Cables inside a robot arm must be tied down before and after the elbow. Both places are in closed castings: a hand can pass the part in, but can't hold a nut or turn a screw there. Two M3 screws, 48 apart, come in through the wall from outside. Each passes a round pad, 10 mm across, on which your part rests.

The cables are 4 mm thick, one of them 5. They run square to the line between the screws and reach up to 19.2 to either side of its middle, in one or two layers. A plastic tie, 4 wide and 1 thick, goes round them and your part, and must not slip along. Allow for a 50 N tug. It is dry inside, with some grease about. Each arm has two, so 2,000 a year.

No nut can be held, so the bracket is its own nut: both holes are tapped M3 through 2 mm steel. That gives four turns of thread, plenty for a 50 N tug.

It is one flat blank. A bar, 57 × 9 mm, rests on the two pads. From its middle a tongue, 40 wide, runs 14 further along the cables and supports their full 38.4 mm. Notches 5 wide and 2 deep in its edges hold the tie 12 from the screws' line, so it can't slide off. The tongue is 36 wide between them.

A flat part needs no bending and passes easily through a casting's opening. It is laser-cut from DC01 sheet and tapped. Deburring matters here, because cables lie on its edges. Zinc plating keeps it from rusting where nobody looks.

CAD program (CadQuery, mm):

```python
"""Tapped bracket."""

import cadquery as cq

BRACKET, TONGUE, BRACKET_HOLES, TIE = (57, 9), (36, 14), [(24, 0), (-24, 0)], (4, -12)  # the tie's width and place
SHEET = 2


def make_tapped_bracket():
    (length, width), (a, reach), (tie, at) = BRACKET, TONGUE, TIE

    bar = cq.Workplane("XY").box(length, width, SHEET, centered=(True, True, False)).edges("|Z").fillet(3)

    # The tongue starts at the middle of the bar
    drop = width / 2 + reach
    tongue = (
        cq.Workplane("XY", origin=(0, -drop, 0))
        .box(a + 4, drop, SHEET, centered=(True, False, False))
        .edges("|Z")
        .edges("<Y")
        .fillet(2)
    )

    # Round the inner corners between bar and tongue
    bracket = (
        bar.union(tongue)
        .edges("|Z")
        .filter(lambda e: abs(e.Center().x) < a / 2 + 3 and e.Center().y > -width)
        .fillet(1)
    )

    # Notches for the tie, 2 deep on each side
    notches = (
        cq.Workplane("XY")
        .pushPoints([(a / 2 + 2, at), (-a / 2 - 2, at)])
        .rect(4, tie + 1)
        .extrude(SHEET)
    )

    return (
        bracket.cut(notches)
        .faces(">Z")
        .workplane(origin=(0, 0, SHEET))
        .pushPoints(BRACKET_HOLES)
        .hole(3)
    )


result = make_tapped_bracket()
```
